Under each push button of a toy truck, something must return the button and close a contact on the circuit board. Heights are from the board's top.

- The button's flat seat rests at 4.8 mm and moves down 1.5 mm, where the button itself meets the board.
- The button's feet surround the part, leaving a circle 13.6 mm across.
- The contact is a bought carbon pill, 3 mm across and 0.5 mm thick, to be carried by this part. It bridges two comb pads on the axis.
- Contact must close with at least 0.5 mm of stroke left, since buttons get pressed at their edges.
- The board is 1.6 mm thick, with two 1.5 mm holes at 5.1 mm either side of the axis.
- Nothing but the pill may conduct.
- Up to 40 °C, dry.
- 200,000 a year.

Spring and pill carrier can be one piece of insulating silicone, pressed in a mould with the pill already in place so that the two bond as the silicone cures.

The dome is 5 mm high, so the button's seat preloads it by 0.2 mm. A conical web about 0.65 mm thick joins the 12 mm foot to the central plunger. It folds under the press and springs back.

The pill's face hangs 0.9 mm above the board. With the preload taken off, it touches after 0.7 mm of travel. The remaining 0.8 mm squeezes the plunger and keeps the contact closed under a tilted button.

Air has to escape as the dome collapses, so a channel 0.3 mm high crosses the foot. Two 1.6 mm pegs grip in the 1.5 mm holes and pass 0.4 mm beyond the board.

The model, in CadQuery:

```python
"""Contact dome."""

import cadquery as cq

STROKE = 1.5
DOME_H = 5
DOME_D = 12
DOME_TOP_D = 5.8
PRELOAD = 0.2
OVERTRAVEL = 0.8
DOME_VENT = 0.3
PILL_T = 0.5
PILL_Z, DOME_PEGS, PEG_HOLE = STROKE + PRELOAD - OVERTRAVEL, (-5.1, 5.1), 1.5
BOARD_T = 1.6


def turned(points):
    """Revolves a profile of (radius, height) about z."""
    return cq.Workplane("XZ").polyline(points).close().revolve(360, (0, 0), (0, 1))


foot, top, pill = DOME_D / 2, DOME_TOP_D / 2, PILL_Z + PILL_T

# foot, thin web and plunger, in insulating silicone
dome = turned([(foot, 0), (foot, 1.2), (4.7, 1.2), (top, 3.4), (top, DOME_H), (0, DOME_H), (0, pill), (1.7, pill), (1.9, 3), (2.4, 3), (4.1, 0.9), (4.2, 0)])

# vents
dome = dome.cut(cq.Workplane("XY").box(DOME_D + 1, 1.5, DOME_VENT, centered=(True, True, False)))

# pegs that grip in the board
pegs = (
    cq.Workplane("XY")
    .pushPoints([(0, y) for y in DOME_PEGS])
    .circle((PEG_HOLE + 0.1) / 2)
    .extrude(-BOARD_T - 0.4)
)
dome = dome.union(pegs)

result = dome
```
